A toy robot's left thigh is a two-piece armour shell round a steel leg. You have the rear piece, the one the rider looks at and may knock with a knee. It carries no other load.

The datum is where the leg's axis meets the hip tube's axis. The two pieces meet on the upright plane through it.
- **Leg:** 25 mm square, ending 38 mm above datum.
- **Hip tube:** 20 mm round, leaving inboard. A 6 mm cable climbs the leg's rear face and leaves above the tube, 15 mm over its axis.
- **Shin:** its neck, 66 mm wide and reaching 67 mm behind the plane, rises inside to 42 mm below datum. Its collar stops 77 mm below.
- **Pelvis:** begins 72 mm inboard, and overhangs 109 mm above. Behind the plane, a strip from about 90 mm above juts out to 58 mm inboard.
- **Front piece:** 7.8 mm bosses end on the plane at 45 outboard/70 up, 51 outboard/29 down and 53 inboard/31 down, for 3.9 mm tapping screws.

10,000 a year.

Because the shell only has to look right and survive knees, it is 2.5 mm ABS, which takes crisp facets and a good surface. It opens toward the parting plane, so a two-part mould draws it straight back.

The form is built from flat facets, each leaning at least 1.5° for release. A panel sunk 4 mm into the rear face breaks up the largest surface, and a small round dimple in it dresses the gate mark.

Three screw tubes run in from the rear, so the heads sit deep and out of sight. Each ends in a 2.5 mm floor with a 2 mm collar that slips over the front piece's boss and lines up the seam.

Two openings are cut from the parting side, so neither needs a slide. The lower one clears the shin's neck by nearly 4 mm a side, and by over 2 mm behind. The inboard one is tall enough for the hip tube and the cable above it.

CAD program (CadQuery, mm):

```python
"""Thigh rear left. x points to the rider's right, y forward, z up.
It is drawn as the right thigh and mirrored at the end; the brief's datum then lies at (-135, 445, 532)."""

import math
from functools import cache
from itertools import combinations
import cadquery as cq

FRONT = (0, 1, 0)
REAR = (0, -1, 0)
WALL = 2.5
DRAFT = 1.5
BOSS_D, CLEAR_D = 7.8, 4.4  # for 3.9 tapping screws
WELL_D, POST_WALL, POST_DRAFT, SEAT = 8.6, 1.7, 0.6, 2.5
NEST, NEST_PLAY = 2, 0.2  # a collar on each screw tube centres the boss of the other shell
LONG = 150  # longer than any post or rib; the wall that it meets ends it
ROUND_D = 20
LEG_Y = 445
LEG_X = 135
HIP_Z = 532
THIGH_JOINTS = [(180, LEG_Y, 602), (186, LEG_Y, 503), (82, LEG_Y, 501)]


def at_y(y, outline):
    return [(x, y, z) for x, z in outline]


def rect(a0, a1, b0, b1):
    """The corners of a rectangle."""
    return [(a0, b0), (a1, b0), (a1, b1), (a0, b1)]


def flipped(corners, middle=0):
    return [(2 * middle - c[0], *c[1:]) for c in corners]


def both(corners, middle=0):
    """One body, the same on both sides of x = middle."""
    return corners + flipped(corners, middle)


def dot(a, b):
    return a[0] * b[0] + a[1] * b[1] + a[2] * b[2]


def cross(a, b):
    return (a[1] * b[2] - a[2] * b[1], a[2] * b[0] - a[0] * b[2], a[0] * b[1] - a[1] * b[0])


def step(p, way, length):
    return tuple(a + length * b for a, b in zip(p, way))


def unit(v):
    return step((0, 0, 0), v, 1 / math.hypot(*v))


def against(way):
    return tuple(-a for a in way)


@cache
def facets(corners, pull, draft):
    """The planes (normal, distance) of a convex body that shows these corners toward pull. Its sides lean by draft at least."""
    points = sorted(set(corners))
    spans = [(a, step(b, a, -1), step(c, a, -1)) for a, b, c in combinations(points, 3)]
    spans += [(a, step(b, a, -1), pull) for a, b in combinations(points, 2)]
    lean, planes = math.sin(math.radians(draft)), []
    for a, u, v in spans:
        n = cross(u, v)
        if math.hypot(*n) < 1e-6:
            continue
        for normal in (unit(n), against(unit(n))):
            rise, far = dot(normal, pull), dot(normal, a)
            if rise < -1e-9 or any(dot(normal, p) > far + 1e-6 for p in points):
                continue
            if rise < lean:
                normal = step(step((0, 0, 0), unit(step(normal, pull, -rise)), math.sqrt(1 - lean * lean)), pull, lean)
                far = max(dot(normal, p) for p in points)
            if all(dot(normal, other) < 1 - 1e-6 for other, _ in planes):
                planes.append((normal, far))
    return planes


def block(corners, pull, foot, inset=0.0, draft=DRAFT):
    """A faceted, drafted solid from these corners back to the plane at foot, on the axis of pull. inset moves every facet inward."""
    planes = [(n, far - inset) for n, far in facets(tuple(corners), pull, draft)] + [(against(pull), -foot * sum(pull))]
    faces = []
    for normal, far in planes:
        u = unit(cross(normal, (0, 0, 1) if abs(normal[2]) < 0.9 else (1, 0, 0)))
        ring = [step(step(step((0, 0, 0), normal, far), u, 5000 * a), cross(normal, u), 5000 * b) for a, b in rect(-1, 1, -1, 1)]
        for other, limit in planes:
            if other is normal:
                continue
            out, kept = [dot(other, p) - limit for p in ring], []
            for p, q, a, b in zip(ring, ring[1:] + ring[:1], out, out[1:] + out[:1]):
                kept += [p] * (a <= 0) + ([step(p, step(q, p, -1), a / (a - b))] if a * b < 0 else [])
            ring = kept
        ring = [p for p, q in zip(ring, ring[1:] + ring[:1]) if math.dist(p, q) > 1e-6]
        if len(ring) > 2:
            outline = cq.Wire.makePolygon([cq.Vector(*p) for p in ring], close=True)
            faces.append(cq.Face.makeFromWires(outline))
    return cq.Solid.makeSolid(cq.Shell.makeShell(faces))


def pocket(corners, pull, grown=0.0, draft=DRAFT, reach=300):
    """What a recess with these corners on its floor takes away, out toward pull."""
    floor = min(dot(c, pull) for c in corners)
    return block(corners, against(pull), (floor + reach) * sum(pull), -grown, draft)


def cone(start, way, length, d, draft=0.0):
    """A round pin from start along way; it widens from d by draft."""
    start, way = cq.Vector(*start), cq.Vector(*way)
    if not draft:
        return cq.Solid.makeCylinder(d / 2, length, start, way)
    return cq.Solid.makeCone(d / 2, d / 2 + length * math.tan(math.radians(draft)), length, start, way)


def armour(pull, rim, lumps, pockets=(), wall=0.0):
    """The outer body of faceted lumps less their recesses; with wall, the room inside it."""
    first, *others = [block(corners, pull, rim - sum(pull) * bool(wall), wall) for corners in lumps]
    body = cq.Workplane(obj=first)
    for lump in others:
        body = body.union(lump)
    for corners in pockets:
        body = body.cut(pocket(corners, pull, wall))
    return body


def sunk_hole(p, way, depth, seat=SEAT):
    """Clearance through a post's floor at p, and room for head and driver behind it."""
    return [cone(step(p, way, seat), way, depth, WELL_D, POST_DRAFT), cone(step(p, way, -1), way, seat + 2, CLEAR_D)]


def nest(p, pull):
    """The collar that stands out from a screw tube's floor at p, and the tapered seat in it for the other shell's boss."""
    return cone(step(p, pull, -NEST), pull, NEST + 1, WELL_D + 2 * POST_WALL - 0.4, DRAFT), cone(p, against(pull), NEST + 1, BOSS_D + NEST_PLAY, 6)


def faceted(pull, rim, lumps, pockets=(), nests=()):
    """The faceted shell, open at rim, with its screw posts.
    nests: where the floor of a sunk screw tube bears on its neighbour, with a collar."""
    space = armour(pull, rim, lumps, pockets, WALL)
    for p in nests:
        space = space.cut(cone(p, pull, LONG, WELL_D + 2 * POST_WALL, POST_DRAFT))
    shell = armour(pull, rim, lumps, pockets).cut(space)
    for p in nests:
        collar, seat = nest(p, pull)
        shell = shell.union(collar)
        for hole in [*sunk_hole(p, pull, LONG), seat]:
            shell = shell.cut(hole)
    return shell


def on_leg(*layers):
    """A lump that is the same on both sides of the right leg's tube, from layers of (y, outline)."""
    return both([corner for y, outline in layers for corner in at_y(y, outline)], LEG_X)


def gate_dimple(x, y, z):
    return cone((x, y + 0.9, z), REAR, 3, 6, 45).cut(cone((x, y + 0.1, z), FRONT, 2, 2.6, 20))


THIGH_RIM = (LEG_Y, [(88, 468), (66, 494), (66, 580), (82, 624)])
FLANK_PLATE = at_y(LEG_Y, rect(178, 207.5, 514, 564))


def hip_way(pull):
    """The hip tube and the loom above it pass from thigh to pelvis"""
    return at_y(LEG_Y + sum(pull) * (ROUND_D / 2 + 1), rect(52, 74, HIP_Z - ROUND_D / 2 - 1, HIP_Z + 21))


def thigh_openings(pull, knee):
    """The knee's neck enters from below, the hip tube from the inner side."""
    return [pocket(at_y(LEG_Y + knee, rect(100, 170, 440, 493)), against(pull)), pocket(hip_way(pull), against(pull))]


def make_thigh_rear_right():
    thigh = (at_y(355, rect(90, 172, 492, 583)) + at_y(371, rect(73, 189, 498, 575) + [(92, 482), (174, 482)])
             + at_y(400, [(84, 622), (174, 622)]) + on_leg((412, [(89, 470), (67.5, 495), (67.5, 579), (83, 622.5)]), THIGH_RIM))
    hinge = at_y(366, rect(86, 111, 570, 598)) + at_y(396, rect(86, 111, 570, 620))
    panel = at_y(359, rect(103, 158, 480, 568))
    notch = at_y(394, rect(112, 137, 597, 640))
    flank = at_y(392, rect(180, 200, 516, 562)) + at_y(402, [(205, 520), (205, 558)]) + FLANK_PLATE
    shell = faceted(REAR, LEG_Y, [thigh, hinge, flank], [panel, notch], nests=THIGH_JOINTS)
    for opening in thigh_openings(REAR, -69):
        shell = shell.cut(opening)
    return shell.cut(cq.Workplane(obj=gate_dimple(122, 359, 545)))


piece = make_thigh_rear_right()

result = piece.mirror("YZ")
```
